- In a junction box, six motor cables have their screens earthed on one common conductor. This is that conductor.
- The bought screen clamps hook onto a flat section of 10 x 3 mm. Each is 17 mm wide, and they stand 31.2 mm apart, at ±15.6, ±46.8 and ±78 mm from the middle.
- Two metal standoffs with M4 threads carry it, at ±62.4 mm from the middle. They stand on the earthed floor and are its only path to earth.
- The M4 screws have heads 7.6 mm across.
- The contact must stay good for years in indoor air without care.
- Along its length there is room for 220 mm.
- 20 a year.

The clamps ask for 10 x 3 mm, which is a stock size of copper busbar, so I only saw and drill it. Copper gives the screens a low-resistance path. Tinning keeps the contact faces from going dull under the clamps and standoffs.

The outer clamps end 78 + 8.5 = 86.5 mm from the middle. A length of 176 mm carries them fully, with 1.5 mm to spare at each end.

Two 4.5 mm holes at ±62.4 mm take the M4 screws. They fall midway between two clamps, where 14.2 mm is free, so a 7.6 mm head has 3.3 mm on each side. The hole leaves 2.75 mm of copper on either side, which is ample, because the bar carries only screen currents and the clamps' small forces.

The model, in CadQuery:

```python
"""Screen bar."""

import cadquery as cq

POLES = 5
POLE_W = 5.2
TERMINAL_W = (POLES + 1) * POLE_W  # pitch of the clamps: the width of one motor cable's five terminals and its earth terminal
SCREEN_L = 176
SCREEN_W = 10
SCREEN_T = 3
CLEAR = {3: 3.2, 4: 4.5, 5: 5.5, 6: 6.6, 8: 9, 10: 11}
SCREEN_HOLES = [(0, -2 * TERMINAL_W), (0, 2 * TERMINAL_W)]

result = (
    cq.Workplane("XY")
    .box(SCREEN_W, SCREEN_L, SCREEN_T)
    .faces(">Z")
    .workplane()
    .pushPoints(SCREEN_HOLES)
    .hole(CLEAR[4])
)
```
